Welding torches bolt to this part at the end of a robot arm. Datum: the output face of the last reducer, with the tool side positive.

- Tool side to ISO 9409-1-40-4-M6: four M6 on Ø40, a Ø6 pin hole on the same circle, and a Ø25 recess, 6 mm deep. The face lies at most 15 mm ahead.
- Reducer: output Ø44, eight M3 threads on Ø35, with an open, greasy Ø12 hole in its middle. Its fixed case is Ø62 and ends at −6; screw heads on it reach −3.
- The wrist's nose, Ø74 at its end, ends at −26. A 6 mm gauge key in its top notch must also engage here to mark zero.
- Spatter and grit must be kept off the gap round the output.
- Load: 150 N and 22 N m. Tools are changed often.
- 300 a year.

Frequent tool changes wear threads and the pin hole, so the flange is C45, nickel-plated, and not aluminium. The plate is 12 mm thick. That gives the M6 threads two diameters and leaves 4.5 mm between the Ø25 recess and the O-ring seat behind it. The O-ring closes the reducer's greasy hole.

Eight M3 screws go in from the tool side, with heads sunk 4 mm so that the tool sits flat. They stand half a step off the M6 threads, with 1.7 mm of steel between. At 22 N m each holds 22 / (8 × 0.0175) = 157 N by friction.

A skirt, Ø72 outside and Ø65 inside, runs back over the fixed case and covers the gap round the output. It stops 4 mm short of the wrist's nose, and a 6 mm notch in its edge takes the zero key.

The body is turned, including the Ø44 seat that centres it; holes and notch are milled.

The model, in OpenSCAD:

```openscad
// Tool flange. x counts from the wrist centre toward the tool; the reducer's output face, the datum, lies at x = 110.

$fn = 96;

FLANGE_X = 122; // wrist centre to the tool face
LEAD = 0.5; // lead-in chamfer
CLEAR_M3 = 3.4;
ZERO_KEY = 6;
ZERO_L = 7;
CORD = 2; // O-rings, free and fitted
SQUEEZED = 1.5;
WAVE_OUT = 44;
J6_OUT_L = 26;
J6_OUT_PCD = 35;
NOSE_X = 84;
FLANGE_D = 72;
FLANGE_SKIRT_X = 88;
FLANGE_SKIRT_BORE = 65;
FLANGE_RING = 20; // O-ring between the closed flange and the J6 reducer
TOOL_PCD = 40; // ISO 9409-1-40-4-M6
TOOL_RECESS = 25;
TOOL_RECESS_H = 6;
TOOL_PIN = 6;
TOOL_THREAD = 6;
SEAT_D = 6; // spot faces of the flange screws
SEAT_H = 4;

J6_OUT_X = NOSE_X + J6_OUT_L;
eps = 0.01;

// Children evenly spaced on a circle, half a step off its first axis.
module ring(d, count) {
    for (k = [0 : count - 1])
        rotate([0, 0, (k + 0.5) * 360 / count])
            translate([d / 2, 0, 0])
                children();
}

// A round hole from one level to another.
module hole(d, start, end) {
    translate([0, 0, start])
        cylinder(d = d, h = end - start);
}

// The turned piece, as (radius, level), with its O-ring seat and tool recess.
module tool_flange() {
    ring_r = FLANGE_RING / 2 + CORD;
    rotate_extrude($fn = 192)
        polygon([
            // outside
            [FLANGE_D / 2 - LEAD, FLANGE_SKIRT_X],
            [FLANGE_D / 2, FLANGE_SKIRT_X + LEAD],
            [FLANGE_D / 2, FLANGE_X - LEAD],
            [FLANGE_D / 2 - LEAD, FLANGE_X],
            // tool recess
            [TOOL_RECESS / 2 + LEAD, FLANGE_X],
            [TOOL_RECESS / 2, FLANGE_X - LEAD],
            [TOOL_RECESS / 2, FLANGE_X - TOOL_RECESS_H],
            [0, FLANGE_X - TOOL_RECESS_H],
            // O-ring seat
            [0, J6_OUT_X + SQUEEZED],
            [ring_r, J6_OUT_X + SQUEEZED],
            [ring_r, J6_OUT_X],
            // hollow
            [WAVE_OUT / 2, J6_OUT_X],
            [WAVE_OUT / 2, J6_OUT_X - 2 + LEAD],
            [WAVE_OUT / 2 + LEAD, J6_OUT_X - 2],
            [FLANGE_SKIRT_BORE / 2, J6_OUT_X - 2],
            [FLANGE_SKIRT_BORE / 2, FLANGE_SKIRT_X + LEAD],
            [FLANGE_SKIRT_BORE / 2 + LEAD, FLANGE_SKIRT_X]
        ]);
}

// A notch in the rim of the skirt, down to the radius r.
module zero_notch(r) {
    translate([0, 0, FLANGE_SKIRT_X - eps])
        linear_extrude(ZERO_L + eps)
            hull()
                for (k = [1, 5])
                    translate([0, r + k * ZERO_KEY / 2])
                        circle(d = ZERO_KEY);
}

module flange_hole() {
    hole(CLEAR_M3, J6_OUT_X - eps, FLANGE_X);
    hole(SEAT_D, FLANGE_X - SEAT_H, FLANGE_X + eps);
}

// Drawn along z, then laid along x.
rotate([90, 0, 90])
    difference() {
        tool_flange();
        zero_notch(FLANGE_D / 2 - 7);
        ring(J6_OUT_PCD, 8)
            flange_hole();
        ring(TOOL_PCD, 4)
            hole(TOOL_THREAD, J6_OUT_X - 2 - eps, FLANGE_X + eps);
        translate([0, TOOL_PCD / 2, 0])
            hole(TOOL_PIN, J6_OUT_X - 2 - eps, FLANGE_X + eps);
    }
```
